The axle on which a reel's T-shaped grip turns. It must be held in the crank arm for good, while the grip can come off for service.

Distances are from the arm's outer face, outward. The arm is 5 mm thick, with an 8 mm hole, and nothing lies close behind it. The grip runs on two plain bushes of 8 mm bore, from 2.9 to 10.9 mm and from 41 to 49 mm. Its inner end has a recess of 13.4 mm diameter, from 0.9 to 2.9 mm, in which the axle may have a shoulder. An M4 × 8 screw with a 1 mm washer, 12 mm across, keeps the grip on and must leave it a little end play.

The hand pushes sideways with up to 148 N, centred 47 mm out. Salt spray. We build 1,500 reels a year, with one each.

Riveting suits a joint that is never undone, and needs a ductile metal, so I turn the spindle from cold-drawn 304 bar and passivate it.

A flange 13 mm wide and 2.8 mm thick sits on the arm's outer face. The 8 mm end goes through the hole and is spread behind it into a head 10 mm wide and 1.2 mm high. A 5 mm bore from that end leaves a tube that spreads easily, and saves weight.

The running length is 7.95 mm in diameter. At the flange the hand's push bends it with 148 N × 44 mm = 6.5 N m, about 157 MPa in the bored section, which cold-drawn bar bears.

The bore stops 12 mm short of the outer end, which leaves metal for 9 mm of M4 thread. The spindle ends at 49.2 mm, so the washer seats on it and leaves the outer bush 0.2 mm.

The part in FreeCAD (millimetres):

```python
"""Grip spindle. The arm's outer face is at z = -39, and outward is -z."""

import FreeCAD as App
import Part
from FreeCAD import Vector

FIT = 0.05
ARM_T = 5
ARM_Z = -42
OFFSET = 8
RIVET_HEAD = (10, 1.2)
SPINDLE_D = 8
SPINDLE_FLANGE = 13
SPINDLE_BORE = 5
BUSH_Z = -41.9
CORE_END_Z = -88

riveted = True

inside, (head, h), end = ARM_Z + OFFSET, RIVET_HEAD, CORE_END_Z - 0.2
if not riveted:
    h *= (head ** 2 - SPINDLE_BORE ** 2) / (SPINDLE_D ** 2 - SPINDLE_BORE ** 2)
    head = SPINDLE_D


def cylinder(d, z0, z1):
    return Part.makeCylinder(d / 2, z1 - z0, Vector(0, 0, z0))


top = inside + h

shank = cylinder(SPINDLE_D - FIT, end, BUSH_Z + 0.1)
shank = shank.makeChamfer(0.3, [e for e in shank.Edges if e.BoundBox.ZMax < end + 0.1])

body = shank.multiFuse([
    cylinder(SPINDLE_FLANGE, BUSH_Z + 0.1, inside - ARM_T),
    cylinder(SPINDLE_D, inside - ARM_T, inside),
    cylinder(head, inside, top),
])
bore = cylinder(3.3, end - 1, top + 1).multiFuse([
    cylinder(SPINDLE_BORE, end + 12, top + 1),
    cylinder(4, end - 1, end + 9),
])

result = body.cut(bore).removeSplitter()
Part.show(result)
```
